Base of the pan mechanism in a survey boat's camera, under a sealed dome.

- Datum: the pan axis; x forward, y to port, in mm.
- It fits a 96 mm bore, against a shoulder above. Three M3 screws from below go into threads at radius 43, at 0, 120 and 240 degrees.
- Pan bearing 12 × 21 × 5, its top level with this part's upper face. The gear wheel turns 1 mm above that face.
- Gears of module 0.8, 36 and 18 teeth. The stepper hangs below with its shaft at (−21.6, 0), a 9 mm locating boss, and M3 screws at (−29.6, ±17.5).
- Slip ring, from below: body 12.4 across, M3 screws at (0, ±14). Home switch, M5 × 0.5, at (0, 27).
- A radar on its hanger, about 0.2 kg, on M3 screws at (25, ±14). Shocks of 3 g.
- 150 a year.

The gears mesh well only if bearing and stepper keep their distance, so one rigid disc locates both. Aluminium 6061 holds a press fit and fine threads, which a plastic disc would do less well.

It is turned to 95.8 mm, leaving 0.1 mm all round in the bore. The bearing's seat is cut true to the rim. Thickness follows from the bearing: 5 mm of seat and a 1 mm ledge under the outer ring make 6. The ledge's opening is 18.6 mm, which clears the bearing's turning inner ring.

The other holes follow in a jig. A 9 mm hole at 21.6 mm takes the stepper's boss and so sets the gears' centre distance. M3 and M5 threads go straight into the disc, so no nuts are needed for the motor, slip ring or hanger. The slip ring's threads come closest to the bearing's seat, with 2 mm of metal between.

The part in build123d (millimetres):

```python
"""Camera floor. The pan axis is the z axis; the underside lies at z = 8 and the upper face at z = 14."""

import math
from build123d import *

PEDESTAL_BORE = 96
FLOOR_Z, FLOOR_T, FLOOR_PCD, FLOOR_ANGLES = 8, 6, 86, (0, 120, 240)
FLOOR_TOP = FLOOR_Z + FLOOR_T
PAN_BEARING = (12, 21, 5)  # 6801
MODULE = 0.8
WHEEL_TEETH = 36
PINION_TEETH = 18
PINION_X = -MODULE * (WHEEL_TEETH + PINION_TEETH) / 2
STEPPER_HOLES = [(PINION_X - 8, y) for y in (-17.5, 17.5)]
RING_HOLES, HALL_AT = [(0, -14), (0, 14)], (0, 27)
STEPPER_BOSS = 9  # its reamed hole sets the gears' centre distance
HANGER_HOLES = [(25, -14), (25, 14)]


def sin(a):
    return math.sin(math.radians(a))


def cos(a):
    return math.cos(math.radians(a))


def polar(r, a):
    return r * cos(a), r * sin(a)


def outline(*corners, plane=Plane.XZ):
    """A closed sketch through corners (u, v); a third number rounds that corner, or chamfers it if negative."""
    with BuildSketch() as sketch:
        with BuildLine():
            Polyline(*[c[:2] for c in corners], close=True)
        make_face()
        for u, v, size in (c for c in corners if len(c) > 2):
            corner = sketch.vertices().sort_by_distance((u, v))[0]
            fillet(corner, size) if size > 0 else chamfer(corner, -size)
    return plane * sketch.face()


FLOOR_HOLES = [polar(FLOOR_PCD / 2, a) for a in FLOOR_ANGLES]
FLOOR_TAPS = [*((at, 3) for at in STEPPER_HOLES + RING_HOLES + HANGER_HOLES), (HALL_AT, 5)]

r, seat, low = PEDESTAL_BORE / 2 - 0.1, PAN_BEARING[1] / 2 - 0.005, FLOOR_TOP - PAN_BEARING[2]
with BuildPart() as floor:
    revolve(outline((seat - 1.2, FLOOR_Z), (r, FLOOR_Z, -0.5), (r, FLOOR_TOP, -0.5), (seat, FLOOR_TOP, -0.3), (seat, low), (seat - 1.2, low)), Axis.Z)
    with Locations(FLOOR_HOLES):
        Hole(3.4 / 2)
    with Locations((PINION_X, 0)):
        Hole(STEPPER_BOSS / 2)
    for at, d in FLOOR_TAPS:
        with Locations(at):
            Hole(d / 2)

result = floor.part
```
